- 200,000 a year, for a 400 V plug used outdoors and dropped on concrete.
- It enters the socket, carries four loose pins and closes the rear housing. Datum: the joint plane and axis.
- Socket, forward: shroud 57.3 mm outside, at least 49.7 mm inside, from 3 to 48 mm; key 6 wide, 5.9 high, over the last 14.5 mm.
- Pins at 90 degrees on a 25 mm circle: three 6 mm with 10 mm barrels, one 8 mm with a 12 mm barrel, by the key. Shoulders lie 5 mm rearward; pins need 0.15 mm of play a side.
- Housing, rearward: 70 x 2.5 mm female thread from 3.9 to 11.2 mm; 70.6 mm seat for a 67 x 2 mm O-ring. Its stop lug begins at 9.2 mm, 27.8 to 30.9 mm out, with its face on the key's centre plane.
- Lock bolt, key side: 6 x 2.6 mm, centred 38 mm out, rises 1.8 mm past the joint.
- Contact carrier: reaches forward to the joint plane, with a round pocket about each pin, 10.8 mm across (earth 12.8 mm) at 5 mm rearward, and a socket on the axis, 10 mm deep and 8.2 mm across at its bottom. Held by a 3.5 x 13 mm screw on the axis, 3 mm of it in the carrier.
- Loads: 150 N push on the pins, 5 N m twist.

One moulding can make the socket face, the thread and the insulating floor, so I use flame-retardant PA6. The shroud's bore drafts by 0.5 degrees, from 49.7 mm at the floor to 50.5 mm at the mouth, and keeps to its lower limit down to the 0.8 mm corner radius at the floor.

The O-ring groove is 67.4 mm across. That leaves 1.6 mm for the 2 mm cord, a squeeze of 20%.

Round guides reach 5 mm behind the floor, where the pins' shoulders bear. Their holes are 6.3 and 8.3 mm. Between them a blind boss, 8 mm across and 10 mm long, takes the carrier's screw, so the screw doesn't show at the face. The 150 N push puts about 4 MPa in its wall.

A rib in the spigot meets the housing's lug over 2 x 3.1 mm, at 27 MPa under 5 N m. In that position the bolt faces its pocket, 2 mm deep in the 3 mm flange, with 0.4 mm of play at its mouth.

The part in CadQuery (millimetres):

```python
"""Front part."""

from math import radians, tan
import cadquery as cq

DRAFT = 0.6
PLAY = 0.2
SHROUD_R, SHROUD_BORE_R, SHROUD_L = 57.3 / 2, 49.7 / 2, 45
KEY_W, KEY_H, KEY_L, KEY_CAP, KEY_RECESS = 6, 5.9, 14.5, 2.5, 0.5
PIN_CIRCLE_R, PHASE_D, EARTH_D = 12.5, 6, 8
POLES = {0: EARTH_D, 90: PHASE_D, 180: PHASE_D, 270: PHASE_D}
COLLAR_R, FLANGE_T = 38, 3
MOUTH_Z = FLANGE_T + SHROUD_L
JOINT_R = 35
SPIGOT_L = 11.2
SPIGOT_BORE_R = 31.2
GROOVE_R = 33.7
GROOVE_W = 2.5
GROOVE_LAND = 0.7
SEAT_L = GROOVE_W + 2 * GROOVE_LAND
STOP_R = 27.8
STOP_T = 3.1
GUIDE_L, BOSS_R, BOSS_L, PILOT_D, PILOT_L = 5, 4, 10, 2.8, 10.8
SHOULDER = 2
FLOAT = 0.15
BLOCK_W, BLOCK_L, BLOCK_TOP_R, BLOCK_R, BLOCK_X = 20, 16, 41.2, 42, 34
SLIDE_X = 36.7
SLIDE_T = 2.6
BOLT_W = 6
BOLT_L = 1.8
BOLT_PLAY = 0.4
TRACK_X = SLIDE_X + SLIDE_T / 2


def outline(points):
    """A sketch through (u, v) corners; a third number rounds that corner."""
    corners = [p[:2] for p in points]
    sketch = cq.Sketch().polygon([*corners, corners[0]])
    for u, v, radius in (p for p in points if len(p) == 3):
        sketch = sketch.vertices(cq.selectors.NearestToPointSelector((u, v, 0))).fillet(radius).reset()
    return sketch


def turned(profile):
    """The (r, z) profile revolved about the Z axis."""
    return cq.Workplane("XZ").placeSketch(outline(profile)).revolve(360, (0, 0, 0), (0, 1, 0))


def lock_block(profile):
    """The raised block on the key side: a turned profile between sloping flanks."""
    half = [(BLOCK_X + 0.2, BLOCK_W / 2 + 1), (COLLAR_R - 1, BLOCK_W / 2), (BLOCK_R + 1, BLOCK_W / 2 - 2)]
    plan = (
        cq.Workplane("XY")
        .polyline([(BLOCK_X, 0), *half, *[(x, -y) for x, y in reversed(half)]])
        .close()
        .extrude(BLOCK_L + 1, both=True)
    )
    return turned(profile).intersect(plan)


def bolt_pocket():
    """The blind pocket in the flange that the slide's bolt springs into, wider at its mouth."""
    depth = BOLT_L + PLAY
    return (
        cq.Workplane("XZ", origin=(TRACK_X, 0, depth / 2))
        .placeSketch(cq.Sketch().trapezoid(SLIDE_T + 2 * BOLT_PLAY, depth, 82))
        .extrude(BOLT_W / 2 + BOLT_PLAY, both=True)
    )


mouth_r = SHROUD_BORE_R + SHROUD_L * tan(radians(0.5))
key_x = SHROUD_R + KEY_H

# Shroud, flange, floor and threaded spigot with its O-ring groove
front = turned([
    (0, 0), (SPIGOT_BORE_R, 0, 1), (SPIGOT_BORE_R + 0.2, -SPIGOT_L), (JOINT_R - 0.8, -SPIGOT_L),
    (JOINT_R, 0.8 - SPIGOT_L), (JOINT_R, GROOVE_LAND - SEAT_L), (GROOVE_R, GROOVE_LAND - SEAT_L),
    (GROOVE_R, -GROOVE_LAND), (JOINT_R, -GROOVE_LAND), (JOINT_R, 0),
    (COLLAR_R, 0, 0.3), (COLLAR_R, FLANGE_T - 0.2, 0.6), (SHROUD_R, FLANGE_T, 0.5), (SHROUD_R, MOUTH_Z, 0.6),
    (mouth_r, MOUTH_Z, 0.6), (SHROUD_BORE_R, FLANGE_T, 0.8), (0, FLANGE_T)])
front = front.union(lock_block([
    (SHROUD_R, 0), (BLOCK_TOP_R, 0, 0.3), (BLOCK_TOP_R, FLANGE_T - 0.3, 0.6), (SHROUD_R, FLANGE_T)]))

# Key, with a shallow recess in each flank
key = (
    cq.Workplane("XY", origin=(0, 0, MOUTH_Z - KEY_L))
    .placeSketch(outline([
        (SHROUD_R - 2, -KEY_W / 2), (key_x, -KEY_W / 2, 2.5), (key_x, KEY_W / 2, 2.5), (SHROUD_R - 2, KEY_W / 2)]))
    .extrude(KEY_L)
)
recesses = (
    cq.Workplane("XY", origin=(0, 0, MOUTH_Z - KEY_L / 2))
    .pushPoints([(SHROUD_R, side * KEY_W / 2) for side in (1, -1)])
    .box(KEY_H, 2 * KEY_RECESS, KEY_L - 2 * KEY_CAP, centered=(False, True, True))
)
front = front.union(key).cut(recesses)

# Pin guides, which key the carrier and lengthen the creepage path
for angle, d in POLES.items():
    pole = cq.Workplane("XY").polarArray(PIN_CIRCLE_R, angle, 360, 1)
    guide = pole.circle(d / 2 + SHOULDER + PLAY).extrude(-GUIDE_L, taper=1)
    bore = pole.circle(d / 2 + FLOAT).extrude(GUIDE_L, both=True)
    front = front.union(guide).cut(bore)

# Blind boss for the carrier screw
boss = cq.Workplane("XY").circle(BOSS_R).extrude(-BOSS_L, taper=DRAFT)
pilot = cq.Workplane("XY", origin=(0, 0, -BOSS_L)).circle(PILOT_D / 2).extrude(PILOT_L, taper=DRAFT)
front = front.union(boss).cut(pilot)

# Stop rib: it meets the housing's lug before the flange can seat, with bolt and pocket in line
rib = (
    cq.Workplane("XY", origin=(STOP_R, 0, 0))
    .rect(SPIGOT_BORE_R + 1 - STOP_R, STOP_T, centered=False)
    .extrude(-SPIGOT_L, taper=DRAFT)
)
front = front.union(rib).cut(bolt_pocket())

result = front
```
